Two swinging links hold this part upright while it carries a gripper's fingertip. Put the origin on the inner pivot, with x outward and y up; the outer pivot is then at x 33.0, y −11.7. Both are 5 mm pins in forks 16.1 mm wide. Bought plastic bushes, 7 mm outside with flanges 1 mm thick and 11 mm across, go in from each side. The fingertip stands on y 10.3. Its foot spans x −9 to 7.5 and is 14 mm wide from x −2.5 outward, with a groove across it, 4.2 mm wide and 2 mm deep, and a hole for an M3 screw, both at x 1.5. One finger may be pushed outward with 40 N at y 30. It works indoors, and 900 are made a year.

Width follows from the forks: 16.1 mm less two 1 mm flanges leaves 14 mm for the body and 0.1 mm of play. The body is a bar 11 mm deep between the pivots, as deep as the flanges are wide, with a block above the inner pivot for the fingertip's seat.

The push acts 19.7 mm above that seat, 40 × 19.7 = 790 N mm. Tilting over the foot's outer edge, 6 mm from the screw, it pulls the M3 with about 130 N, which a tightened screw holds easily. A key 4.16 mm wide and 1.8 mm high fits the groove, sets the fingertip's position and takes the sideways push off the screw. The thread ends 1.8 mm above the bush's bore.

Stresses are small, so 6061 milled from bar will do. Both bush seats are reamed in one set-up, because the distance between them keeps the finger parallel. A 6 mm blend joins seat and bar.

The part in CadQuery (millimetres):

```python
"""Carrier. The inner pivot lies at its origin, the fingertip's seat above it."""

import math
import cadquery as cq

LEAD_IN = 0.3  # on the rims of the bush seats
COUPLER, COUPLER_DROP = 35, 19.5
COUPLER_R = COUPLER * math.cos(math.radians(COUPLER_DROP))
COUPLER_Z = -COUPLER * math.sin(math.radians(COUPLER_DROP))
BAR = 11
EDGE = 0.5
EYE_W = 14
SEAT_Z, SEAT_OUT, CARRIER_BLEND = 10.3, 7.5, 6
TENON_AT, TENON_W, TENON_H, TENON_PLAY = 1.5, 4.2, 2, (0.04, 0.2)
TIP_SCREW_AT = TENON_AT
TIP_TAP = 7
BUSH_D = 7


def carrier_side():
    # from the bar's centre line square out to its upper edge
    nx = BAR / 2 * math.sin(math.radians(COUPLER_DROP))
    ny = BAR / 2 * math.cos(math.radians(COUPLER_DROP))
    corner = (SEAT_OUT, ((BAR / 2) ** 2 - SEAT_OUT * nx) / ny)  # the seat's block meets the bar
    side = (
        cq.Workplane("XY", origin=(0, 0, -EYE_W / 2))
        .moveTo(-BAR / 2, 0)
        .lineTo(-BAR / 2, SEAT_Z)
        .lineTo(SEAT_OUT, SEAT_Z)
        .lineTo(*corner)
        .lineTo(COUPLER_R + nx, COUPLER_Z + ny)
        .tangentArcPoint((COUPLER_R - nx, COUPLER_Z - ny), relative=False)
        .lineTo(-nx, -ny)
        .tangentArcPoint((-BAR / 2, 0), relative=False)
        .close()
        .extrude(EYE_W)
    )
    return side.edges(cq.selectors.NearestToPointSelector((*corner, 0))).fillet(CARRIER_BLEND)


tenon = cq.Workplane("XY", origin=(TENON_AT, SEAT_Z, 0)).box(
    TENON_W - TENON_PLAY[0], TENON_H - TENON_PLAY[1], EYE_W, centered=(True, False, True)
)
bushes = (
    cq.Workplane("XY", origin=(0, 0, -EYE_W / 2))
    .pushPoints([(0, 0), (COUPLER_R, COUPLER_Z)])
    .circle(BUSH_D / 2)
    .extrude(EYE_W)
)
tip_screw = (
    cq.Workplane("ZX", origin=(TIP_SCREW_AT, SEAT_Z + TENON_H, 0))
    .circle(3 / 2)
    .extrude(-TIP_TAP)
)

carrier = (
    carrier_side()
    .faces("|Z")
    .edges("not >Y")
    .chamfer(EDGE)
    .union(tenon)
    .cut(bushes)
)
carrier = (
    carrier.edges("%CIRCLE")
    .edges(cq.selectors.RadiusNthSelector(0))
    .chamfer(LEAD_IN)
    .cut(tip_screw)
)

result = carrier
```
